In a pool robot, water rises through a deck into an axial impeller. This part leads it in, surrounds the blades and carries the outlet duct.

Heights run along the pump's axis from the seat, positive toward the outlet.

- Seat: two posts for 3.5 mm screws, 28 mm either side of the axis. Between them stands a seal gland, 30.5 mm across, up to +4.
- Deck: a plane tilted 12° to the seat, rising toward the rear, crossing the axis at -5.9, with a 102 mm round opening centred 1.7 mm ahead of the axis.
- Impeller: 70 mm across, blades from +23 to +33.5, 2,800 rpm. Tip gap about 1 mm.
- Outlet duct: 76.1 mm across, its end at +40. It has two ears, 8.6 wide and 3 mm thick, with 3.5 mm screws 47.5 mm either side of the axis, and a 5.8 mm key toward the front.
- Foam floats begin 64 mm either side.
- Filter: ahead of the opening. It lifts out by hand, and a hand then reaches the opening from under the deck. Only the switch at the poolside stops the pump.
- Jet reaction under 10 N; chlorinated water.
- 30,000 a year.

The impeller's efficiency hangs on the tip gap, so one moulding holds both the seat and the throat, and no joint between them adds its error. The joint at the seat still does: 3.5 mm screws in 4 mm holes let the throat sit 0.25 mm off the axis, and the gap then runs from about 0.75 to 1.25 mm. The blades stay clear. Loads are small and the water is chlorinated: PP is enough.

A flat ring, 2.5 mm thick, sits on the two posts. Its 34 mm bore clears the gland. Eight vanes, 2.4 mm thick at the throat and 2 mm at the ring, rise from the ring and carry the bell while water passes between them. The bell narrows from a radius of 53 mm to 36 mm at the throat, which leaves about 1 mm round the blades. Its lower edge is cut parallel to the tilted deck, 0.3 mm above it, so little water slips in from the side.

Above the blades the bore steps out to a radius of 38.2 mm: a socket that centres the duct and gives it a ledge at +40. Two bosses outside take the duct's screws. Notches receive its ears and key, so it goes in one way.

With the filter out, a hand reaches the intake while the blades may still turn. Ring and bell alone would leave 14.6 mm clear between the vanes, enough for a finger. So a hoop joins the vanes between ring and throat, from a radius of 33.3 to 35.3 mm and from +10 to +13. It leaves slots of 7.5 mm at most, too narrow for a child's finger of 8.6 mm. Seen along the axis it lies outside the ring and inside the throat, and the vanes' inner edges step outward across it, so it draws with the two halves of the mould. It takes just under a fifth of the passage.

CAD program (FreeCAD, mm):

```python
"""Inner flow guide. z runs along the pump's axis toward the outlet and y to the rear; z = 0 lies 103 mm below the seat."""

import math
import FreeCAD as App
import Part
from FreeCAD import Vector

WALL = 2.5
DRAFT = 0.6
SEAM = 0.3  # gap between neighbouring shells
SMALL_PILOT = 2.8
SMALL_CLEAR = 4
SMALL_BOSS = 7.6
DECK_Z = 208
BOX_TOP = 113
PUMP_Y, PUMP_TILT = 52, 12
GUIDE_SEAT, GUIDE_SCREWS = 103, [(28, 0), (-28, 0)]
IMPELLER_D = 70
TIP_GAP = 1
THROAT_R = IMPELLER_D / 2 + TIP_GAP
SOCKET_R = THROAT_R + 2.2
BELL_R = 53
BELL_Z = 104
THROAT_Z = 124
SOCKET_Z = 143
GUIDE_TOP = 149
GUIDE_RING_R = 32.5
HOOP_IN, HOOP_OUT, HOOP_LOW, HOOP_TOP = 33.3, 35.3, 113, 116  # leaves slots of 7.5 mm at most; a child's finger is 8.6
EAR_R = 47.5
EAR_W = 8.6
PUMP_AT = App.Placement(Vector(0, PUMP_Y, BOX_TOP), App.Rotation(Vector(1, 0, 0), -PUMP_TILT))


def lean(height, angle=DRAFT):
    return abs(height) * math.tan(math.radians(angle))


def post(d, z0, z1, angle=DRAFT):
    """A round boss or cored hole, d across at z0, that narrows toward z1."""
    return Part.makeCone(d / 2, d / 2 - lean(z1 - z0, angle), abs(z1 - z0), Vector(0, 0, z0), Vector(0, 0, math.copysign(1, z1 - z0)))


def bore(d, z0, z1):
    return Part.makeCylinder(d / 2, z1 - z0, Vector(0, 0, z0))


def pilot(d, z0, z1):
    """A cored hole for a thread-forming screw, d across at half its depth; its pin draws out at z0."""
    return post(d + lean(z1 - z0), z0, z1)


def outline(x0, x1, y0, y1, z):
    """A level rectangle."""
    return Part.makePolygon([Vector(x, y, z) for x, y in [(x0, y0), (x1, y0), (x1, y1), (x0, y1), (x0, y0)]])


def block(x0, x1, y0, y1, z0, z1, angle=DRAFT):
    """A rib, pad or pocket of these sizes at z0 that narrows toward z1."""
    d = lean(z1 - z0, angle)
    return Part.makeLoft([outline(x0, x1, y0, y1, z0), outline(x0 + d, x1 - d, y0 + d, y1 - d, z1)], True, True)


def turned(points, start=0):
    """A section of (radius, z) turned about z, beginning at the angle start."""
    face = Part.Face(Part.makePolygon([Vector(r, 0, z) for r, z in points + points[:1]]))
    return face.revolve(Vector(0, 0, 0), Vector(0, 0, 1), 360).rotated(Vector(0, 0, 0), Vector(0, 0, 1), start)


def fin(points, t, start, toward):
    """A rib about the plane x = 0 with the side view (y, z), t thick at start and thinner toward the other value of z."""
    half = lambda z: t / 2 - lean(1) * (z - start) * math.copysign(1, toward - start)
    faces = [Part.makePolygon([Vector(s * half(z), y, z) for y, z in points + points[:1]]) for s in (-1, 1)]
    return Part.makeLoft(faces, True, True)


def polar(shape, radius, count, start=0):
    """Copies of a shape, moved out by radius and spaced evenly about z."""
    moved = shape.translated(Vector(radius, 0, 0))
    return [moved.rotated(Vector(0, 0, 0), Vector(0, 0, 1), start + i * 360 / count) for i in range(count)]


def under_level(z):
    """All that lies below a level in the robot, z above the pool's floor; DECK_Z and BOX_TOP count from there too."""
    return Part.makeBox(600, 700, 300, Vector(-300, -300, z - 300)).transformed(PUMP_AT.inverse().toMatrix())


def bell_section(d):
    """The inner guide's passage, grown by d, from below."""
    return [(BELL_R + 0.6 + d, 76), (BELL_R + d, BELL_Z + d * 0.4), (THROAT_R + d, THROAT_Z + d * 0.4)]


def stacked(section):
    """A solid skirt and the solid body above it, from their common outer section."""
    z = section[1][1]
    skirt = turned([(0, section[0][1]), *section[:2], (0, z)], 90)
    body = turned([(0, z), *section[1:], (0, section[-1][1])])
    return [skirt, body]


ring = GUIDE_RING_R
inside = [*bell_section(0), (THROAT_R + 0.25, SOCKET_Z), (SOCKET_R, SOCKET_Z), (SOCKET_R + 0.1, GUIDE_TOP)]
outside = [*bell_section(WALL)[:2], (SOCKET_R + 2.2, THROAT_Z - 1.5), (SOCKET_R + 1.9, GUIDE_TOP)]
skirt, body = stacked(outside)
guide = body.fuse(skirt)

# cored bosses for the outlet duct's screws
bosses = polar(post(SMALL_BOSS - 0.6, SOCKET_Z, BELL_Z + 5, -DRAFT), EAR_R, 2)
bosses += polar(block(SOCKET_R + 1 - EAR_R, -2.8, -0.7, 0.7, SOCKET_Z, BELL_Z + 5, angle=-DRAFT), EAR_R, 2)
guide = guide.fuse(bosses)
guide = guide.cut(under_level(DECK_Z + SEAM))
for passage in stacked(inside):
    guide = guide.cut(passage)
guide = guide.cut(polar(pilot(SMALL_PILOT, SOCKET_Z, SOCKET_Z - 11.5), EAR_R, 2))
guide = guide.cut(polar(post(4.6, BELL_Z + 5, SOCKET_Z - 13.5), EAR_R, 2))
guide = guide.cut(polar(block(THROAT_R - EAR_R - 2, 0, -EAR_W / 2 - 0.4, EAR_W / 2 + 0.4, GUIDE_TOP + 1, SOCKET_Z), EAR_R, 2))  # notches for its ears

plate = turned([(17, GUIDE_SEAT), (ring, GUIDE_SEAT), (ring, GUIDE_SEAT + WALL), (17, GUIDE_SEAT + WALL)], 22.5)
guide = guide.fuse(plate)

# vanes carry the bell
vane = fin([
    (ring - 9, GUIDE_SEAT + 1),
    (ring - 9, GUIDE_SEAT),
    (ring, GUIDE_SEAT - 4),
    (47.5, 112),
    (THROAT_R + 1.5, THROAT_Z + 0.5),
    (THROAT_R - 0.4, THROAT_Z - 0.5),
    (HOOP_OUT - 0.1, HOOP_TOP - 0.5),
    (HOOP_IN - 0.1, HOOP_LOW + 0.5),
    (ring - 0.6, GUIDE_SEAT + 1),
], 2.4, THROAT_Z, GUIDE_SEAT)  # their inner edges step outward across the hoop, for the mould
guide = guide.fuse(polar(vane, 0, 8, 22.5))

hoop = turned([(HOOP_IN, HOOP_LOW), (HOOP_OUT - 0.1, HOOP_LOW), (HOOP_OUT, HOOP_TOP), (HOOP_IN + 0.1, HOOP_TOP)], 22.5)  # finger guard
guide = guide.fuse(hoop)

guide = guide.cut([bore(SMALL_CLEAR, GUIDE_SEAT, GUIDE_SEAT + WALL).translated(Vector(x, y, 0)) for x, y in GUIDE_SCREWS])
guide = guide.cut(block(-3.2, 3.2, -SOCKET_R - 4, -THROAT_R + 2, GUIDE_TOP + 1, SOCKET_Z))  # notch for the outlet duct's key

result = guide.removeSplitter()
Part.show(result)
```
